Two of the four rotors on a 96 g pocket drone turn anticlockwise seen from above. This is their propeller: 200,000 a year.

It must give 24 g of lift at about 12,800 rpm for no more than 1.8 mN m, and survive 16,200 rpm and blade strikes on furniture.

Heights are in mm from the arm's axis, on the rotor's axis. The steel shaft is 1.46 across up to a step at 8.6, tapers to 1.2 by 8.9, and ends at 11.45. The tip is knurled. The arm's top lies at 5.6, and the body's flank stands 36 from the axis, higher than the blades. When the drone is folded, another propeller lies beside this one, 5 degrees from parallel, with its hub 19 away and 2.2 higher or lower. The blades' edges overlap, so keep the blades shallow.

Users change it by hand, without tools, but it must not fly off: at least 20 N to pull it.

Lift at low torque asks for the largest disc that fits. A diameter of 68 mm leaves 2 mm to the flank. Two blades lie flat along one line when stowed.

Polypropylene bends in a strike instead of snapping, and moulds in one piece with the hub. It sets the section too: 0.85 mm at the crest and 0.4 at the edges, so that the thin tail still fills. The crest lies at 65% of the chord, behind a slim nose that keeps the air attached. The chord is just under 10 mm near the root and about 6 at the tip, and the pitch of the chord falls from about 24 degrees near the root to 15 at the tip. The program sets the slope on the blade's axis, 17 degrees at the hub and 13 at the tip; the camber adds the rest.

The neck slides over the 1.46 mm shaft with 0.04 mm of play and seats on its step, which sets the height. Only the top bore grips, 1.17 mm on the 1.2 mm knurled tip. The pull-off force is estimated at 35 N, to be tested.

Without a mark, nothing tells this propeller from its mirror image on the other two rotors. That one fits the same shaft, but here it would push down and flip the drone at take-off. So both blades bear a letter B on top near the root, 3 mm tall and raised by 0.2 mm. The letters keep clear of the blades' edges, which overlap the other propeller when folded, and one on each blade keeps the balance.

The user must also see which rotor takes which. The designer of the mirror image is asked for an A in the same place, and the arms' designer for each propeller's letter on top of its arm, 3 mm tall. There it is sunk by 0.2 mm, because the blades pass close above.

The model, in FreeCAD:

```python
"""Propeller B."""

import FreeCAD as App
import Part
from FreeCAD import Vector
from math import radians, sqrt, tan, tanh

LEAD_IN = 0.3
SHAFT_D = 1.46
SHAFT_TIP_D = 1.2
SHAFT_STEP = 8.6
PRESS = 0.03  # by which the top bore is smaller than the shaft's knurled tip
PROP_D, BLADE_Z, BLADE_PITCH, BLADE_CAMBER = 68, 10.3, (17, 13), 0.036  # the pitch is that on the blade's axis, at the hub and at the tip
BLADE_T, BLADE_EDGE, WEB_T = 0.85, 0.4, 1.1  # at the aerofoil's crest, at both edges, and round the hub
BLADE_CREST, BLADE_FULLNESS = 0.65, 5  # the nose is slim, so that the air stays on the blade; the tail is fuller than the best one, so that the mould fills
BLADE_LEAD, BLADE_TIP_TRAIL, BLADE_CORNER, BLADE_ROOT = 2.6, 3.8, (8, 7.2), (2.8, 2.5)
BLADE_SECTIONS, CHORD_SHARES = 16, [0.0, 0.06, 0.16, 0.32, 0.5, 0.68, 0.84, 0.94, 1.0]  # the sections of each blade, and the points of each section
NECK_D, NECK_Z, CAP_D, CAP_R, CAP_Z = 3, 6, 3.4, 1, 12.2
LETTER_AT, LETTER_RISE = (9, -3.6), 0.2  # the letter's lower left corner; it keeps clear of the edges, which overlap another propeller when folded


def blade_height(x, y):
    """The blades' mean surface; their pitch falls toward the tips and turns over through the hub."""
    hub, tip = BLADE_PITCH
    return BLADE_Z + tanh(x / 3) * tan(radians(hub + (tip - hub) * abs(x) / (PROP_D / 2))) * y - BLADE_CAMBER * y * y


def blade_trail(x):
    """The long trailing edge, from the blade's axis."""
    r, (corner, wide) = PROP_D / 2, BLADE_CORNER
    return BLADE_TIP_TRAIL + (wide - BLADE_TIP_TRAIL) * (r - abs(x)) / (r - corner)


def blade_thickness(x, y):
    """An aerofoil with a slim nose and a fuller tail; round the hub it runs into an even web."""
    share = (BLADE_LEAD - (y if x > 0 else -y)) / (BLADE_LEAD + blade_trail(x))
    off_crest = max(1 - share / BLADE_CREST, (share - BLADE_CREST) / (1 - BLADE_CREST))
    foil = BLADE_T - (BLADE_T - BLADE_EDGE) * min(off_crest, 1.05) ** BLADE_FULLNESS
    return WEB_T + (foil - WEB_T) * tanh(x / 6) ** 2


def spline(points):
    """A smooth edge through one side of a section."""
    curve = Part.BSplineCurve()
    curve.interpolate(Points=points, Parameters=CHORD_SHARES)
    return curve.toShape()


def blade_loft(span, across, faces):
    """A solid along both blades; across(x) gives each section's ends, and faces(x, y) its top and its underside from the mean surface."""
    sections = []
    for x in [span * k / BLADE_SECTIONS for k in range(-BLADE_SECTIONS, BLADE_SECTIONS + 1)]:
        y0, y1 = across(x)
        ys = [y0 + (y1 - y0) * share for share in CHORD_SHARES]
        top, low = [[Vector(x, y, blade_height(x, y) + faces(x, y)[k]) for y in ys] for k in (0, 1)]
        sections.append(Part.Wire([spline(top), Part.makeLine(top[-1], low[-1]), spline(low[::-1]), Part.makeLine(low[0], top[0])]))
    return Part.makeLoft(sections, True, False, False, 8)


def blade_stock():
    """The twisted, cambered aerofoil from which both blades' outline is cut."""
    def across(x):
        middle, half = (BLADE_LEAD - blade_trail(x)) / 2, (BLADE_LEAD + blade_trail(x)) / 2 + 0.15
        return middle * tanh(x / 3) - half, middle * tanh(x / 3) + half
    return blade_loft(PROP_D / 2 + 1, across, lambda x, y: (blade_thickness(x, y) / 2, -blade_thickness(x, y) / 2))


def column(outline):
    """An upright prism on the given outline, as high as the cap."""
    points = [Vector(x, y, 0) for x, y in outline]
    return Part.Face(Part.makePolygon(points + points[:1])).extrude(Vector(0, 0, CAP_Z))


def blade_letters():
    """A raised B on top of both blades, which tells this propeller from its mirror image; it follows the blade's surface."""
    outline = [(0, 0), (1.6, 0), (2, 0.4), (2, 1.2), (1.7, 1.5), (2, 1.8), (2, 2.6), (1.6, 3), (0, 3)]
    letter = column(outline)
    for y in (0.875, 2.125):
        letter = letter.cut(Part.makeBox(1, 0.75, CAP_Z, Vector(0.5, y - 0.375, 0)))
    letter.translate(Vector(*LETTER_AT, 0))
    letters = letter.fuse(letter.rotated(Vector(0, 0, 0), Vector(0, 0, 1), 180))
    return letters.common(blade_stock().translated(Vector(0, 0, LETTER_RISE)))


def make_propeller_b():
    """Turns anticlockwise, seen from above."""
    r = PROP_D / 2
    blade = [(BLADE_ROOT[0], -BLADE_ROOT[1]), (BLADE_CORNER[0], -BLADE_CORNER[1]), (r - 0.1, -BLADE_TIP_TRAIL), (r - 0.7, BLADE_LEAD)]
    prop = column(blade + [(-x, -y) for x, y in blade])
    prop = prop.makeFillet(1, [e for e in prop.Edges if e.BoundBox.ZLength > CAP_Z / 2])
    prop = prop.common(blade_stock())

    cap = CAP_D / 2
    points = [(cap, CAP_Z - CAP_R), (cap, BLADE_Z - 0.2), (NECK_D / 2 + 0.04, BLADE_Z - 0.2), (NECK_D / 2, NECK_Z), (0, NECK_Z), (0, CAP_Z), (cap - CAP_R, CAP_Z)]
    points = [Vector(x, 0, z) for x, z in points]
    bulge = CAP_R * sqrt(0.5)
    arc = Part.Arc(points[-1], Vector(cap - CAP_R + bulge, 0, CAP_Z - CAP_R + bulge), points[0]).toShape()
    profile = Part.Face(Part.Wire(Part.makePolygon(points).Edges + [arc]))
    hub = profile.revolve(Vector(0, 0, 0), Vector(0, 0, 1), 360)
    prop = prop.fuse(blade_letters()).removeSplitter().fuse(hub).removeSplitter()

    # the neck slides over the journal and seats on the shaft's step; only the short tip is tight, so about 35 N pull it off
    slip, tight = (SHAFT_D + 0.04) / 2, (SHAFT_TIP_D - PRESS) / 2
    points = [(0, NECK_Z), (slip + 0.1, NECK_Z), (slip, NECK_Z + 0.2), (slip, SHAFT_STEP), (tight, SHAFT_STEP + LEAD_IN), (tight, CAP_Z), (0, CAP_Z)]
    points = [Vector(x, 0, z) for x, z in points]
    bore = Part.Face(Part.makePolygon(points + points[:1])).revolve(Vector(0, 0, 0), Vector(0, 0, 1), 360)
    return prop.cut(bore)


result = make_propeller_b()
Part.show(result)
```
